We need the floor of an equipment cart, 40 a year. It joins four castors to the body and closes the cart underneath. Take the middle of its upper face as datum, 140 mm above the ground; x is across, y is along.

- Castor heads: 84 mm in x by 50 mm in y, centres at x ±247, y ±375, each with an M12 stem and M6 threads 29 mm to either side in x. Up to 600 N on one castor when the ground is uneven. The wheels trail 40 mm behind their stems. The forks swivel below, up to 20 mm under the datum, and from 58 mm off the stem at least 26 mm under it.
- Body: two side frames stand on the floor, their webs at x ±258, with feet turned outward to x ±288. The feet have 6.6 mm holes at x ±276, y ±375, over the castors' outer threads.
- Outer walls: inner faces at x ±298.5, with holes for M4 screws at y −330, 0 and 330, 14 mm up.
- A screw at y −405, 18 mm up, must be reachable from each side before the walls go on.

Stay within y ±418.5. Indoor use.

The floor has to pass castor loads into the side frames and give the walls something to screw to. At this volume one laser-cut and folded sheet does both, in 2 mm DC01 steel, powder coated.

The castor heads reach out to x ±289, under the frames' webs at x ±258, and pass the load to them, but not straight up. A wheel that trails inward stands 51 mm inside the web, and 600 N there bend the floor with up to 30.6 N m at the head's inner edge, x ±205. With 100 mm of sheet, a 10 mm skirt there would have a section modulus of 60 mm³ and see about 500 MPa, while DC01 yields between 140 and 280 MPa. So the skirts stay 20 mm deep out to x ±205 and step up from there to x ±235, where the head under the sheet takes most of the bending. That gives 234 mm³ and 131 MPa at the head's edge, and needs no thicker plate. At the foot of the step 6 mm are left over the forks, which slope down away from their stems.

The sides fold up 25 mm, to x ±298.5 against the walls, and take clinch nuts at the walls' three holes. Front and rear fold down 20 mm and stiffen the long sheet across. Near the castors these skirts step up to 10 mm, which leaves 10 mm over the swivelling forks beside their stems. A notch in each side rim, from 10 mm up, lets a driver reach the screw at y −405. Each castor gets a 14 mm hole for its stem and two 6.6 mm screw holes. The outer screws also hold down the frames' feet.

The model, in CadQuery:

```python
"""Cart base."""

import cadquery as cq

THIN, THICK = 1.5, 2
CLEAR = {2: 2.4, 2.5: 2.9, 3: 3.4, 4: 4.5, 5: 5.5, 6: 6.6, 8: 9}
CLINCH_HOLE = {3: 4.2, 4: 5.4, 5: 6.4}
BOTH = (-1, 1)
CART_X, CART_Y = 300, 420  # half width, half depth
DECK_Z = 140
DECK_X, DECK_Y = CART_X - THIN, CART_Y - 2
SKIRT, SKIRT_END, SKIRT_X, SKIRT_TAPER = 20, 10, 284, (205, 235)
DECK_RIM = 25
RIM_SCREW_Z = 14
WALL_SCREW_YS = (-330, 0, 330)
FLANGE_SCREW_X = 276
CASTOR_X = 247
CASTOR_Y = 375
STEM_D = 12
PAD_SCREW = FLANGE_SCREW_X - CASTOR_X
BIN_Y = -405
BIN_Z = 158


def block(xs, ys, zs):
    """A box between limits."""
    (x0, x1), (y0, y1), (z0, z1) = xs, ys, zs
    return cq.Workplane("XY").box(x1 - x0, y1 - y0, z1 - z0, centered=False).translate((x0, y0, z0))


CASTOR_SCREWS = [(i * CASTOR_X + s * PAD_SCREW, j * CASTOR_Y) for i in BOTH for j in BOTH for s in BOTH]


def make_cart_base():
    # bends have the inside radius THICK
    skirt_in = DECK_Y - THICK
    skirts = (
        block((-SKIRT_X, SKIRT_X), (-DECK_Y, DECK_Y), (-SKIRT, 0))
        .edges("|X and >Z").fillet(2 * THICK)
        .cut(
            block((-SKIRT_X, SKIRT_X), (-skirt_in, skirt_in), (-SKIRT, -THICK))
            .edges("|X and >Z").fillet(THICK)
        )
    )
    flat = DECK_Y - 2 * THICK
    rim_in = DECK_X - THICK
    rims = (
        block((-DECK_X, DECK_X), (-flat, flat), (-THICK, DECK_RIM))
        .edges("|Y and <Z").fillet(2 * THICK)
        .cut(
            block((-rim_in, rim_in), (-flat, flat), (0, DECK_RIM))
            .edges("|Y and <Z").fillet(THICK)
        )
    )
    part = skirts.union(rims)

    # the skirts step up over the castors, but stay deep as far as the heads' inner edges, where the floor is bent most
    for s in BOTH:
        step = (
            cq.Workplane("XZ")
            .polyline([
                (s * SKIRT_TAPER[0], -SKIRT),
                (s * SKIRT_TAPER[1], -SKIRT_END),
                (s * SKIRT_X, -SKIRT_END),
                (s * SKIRT_X, -SKIRT),
            ])
            .close()
            .extrude(DECK_Y, both=True)
        )
        part = part.cut(step)

    # a notch in each rim lets the driver at the screw at y -405
    part = part.cut(block((-DECK_X, DECK_X), (-DECK_Y, BIN_Y + 9), (BIN_Z - DECK_Z - 8, DECK_RIM)))

    rim_holes = (
        cq.Workplane("YZ")
        .pushPoints([(y, RIM_SCREW_Z) for y in WALL_SCREW_YS])
        .circle(CLINCH_HOLE[4] / 2)
        .extrude(DECK_X, both=True)
    )
    screw_holes = cq.Workplane("XY").pushPoints(CASTOR_SCREWS).circle(CLEAR[6] / 2).extrude(-THICK)
    stem_holes = (
        cq.Workplane("XY")
        .rarray(2 * CASTOR_X, 2 * CASTOR_Y, 2, 2)
        .circle((STEM_D + 2) / 2)
        .extrude(-THICK)
    )
    return part.cut(rim_holes).cut(screw_holes).cut(stem_holes)


result = make_cart_base()
```
